Rejected cover glasses and purged mountant fall into a small box let into a machine's deck. Design its floor, end walls and support; two separate 1 mm plates close the long sides.

1. The deck opening is 38 mm wide and 62 mm long.
2. A fixed neighbour stands 1 mm from one long edge of the opening. Beyond both short edges, 15 mm of deck is free.
3. The box hangs from the deck, lifts out upwards and may stand 2 mm above it.
4. Depth below the deck is 45 mm.
5. It takes whole glasses of 24 × 50 mm and 60 ml of liquid containing xylene.
6. Yearly number: 200.

With a neighbour 1 mm from the long edge, the box can hang only by its ends. I therefore fold one strip into floor, end walls and two ears.

The strip is 34 mm wide, or 36 mm with the side plates, so 1 mm remains at each side of the opening. The body is 60 mm long, with the same gap at each end. The ears reach 10 mm outwards and overlap the deck by 9 mm. Of this, 4 mm lies flat on it; if the box shifts fully to one side, 3 mm still bears.

Ears that lay flat to their ends would give a finger no hold, and whoever empties the box would have to reach in among broken glass and xylene. The last 5 mm of each ear is therefore bent up by 10°. The tip rises 0.9 mm, and its top stands 1.9 mm above the deck, within the 2 mm allowed. At least 5 mm of the free deck is left beyond the tip, where a fingernail or a thin wire hook gets under it.

Inside, 58 × 34 mm lets a whole glass lie flat. With 34 mm of depth the box holds 67 ml to the brim, and it hangs 34 mm below the deck.

Sheet of 1 mm 304 stainless resists the solvent and broken edges. It is cut by laser and folded; the side plates are then welded on tight.

The model, in CadQuery:

```python
"""Waste box."""

import cadquery as cq

THIN = 1  # sheet of bath, adapter, boxes and inner walls
WIDTH, DEPTH, HEIGHT = 34, 60, 34 + THIN  # welded tight: it takes broken glass and 60 ml of purged mountant
WASTE_EAR = 10
WASTE_TIP, WASTE_TILT = 5, 10  # the end of each ear is bent up by so many degrees, to lift the box by


def bends(body, *corners):
    """The edges along the strip's bends at these (y, z) corners."""
    return body.edges("|X").filter(
        lambda e: any(abs(e.Center().y - y) + abs(e.Center().z - z) < 0.01 for y, z in corners)
    )


def make_waste_box():
    ear = WASTE_EAR - WASTE_TIP  # flat as far as their tips
    under = HEIGHT - THIN
    upper = [
        (-ear, HEIGHT),
        (THIN, HEIGHT),
        (THIN, THIN),
        (DEPTH - THIN, THIN),
        (DEPTH - THIN, HEIGHT),
        (DEPTH + ear, HEIGHT),
    ]
    lower = [(-ear, under), (0, under), (0, 0), (DEPTH, 0), (DEPTH, under), (DEPTH + ear, under)]

    box = cq.Workplane("YZ").polyline(upper + lower[::-1]).close().extrude(WIDTH)
    # bent at an inside radius of one thickness
    box = bends(box, upper[2], upper[3], lower[1], lower[4]).fillet(THIN)
    box = bends(box, upper[1], upper[4], lower[2], lower[3]).fillet(2 * THIN)

    # the raised tips
    tip = (
        cq.Workplane("XY")
        .box(WIDTH, WASTE_TIP, THIN, centered=False)
        .translate((0, -WASTE_TIP, 0))
        .rotate((0, 0, 0), (1, 0, 0), -WASTE_TILT)
        .translate((0, -ear, under))
    )
    return box.union(tip).union(tip.mirror("XZ", (0, DEPTH / 2, 0)))


result = make_waste_box()
```
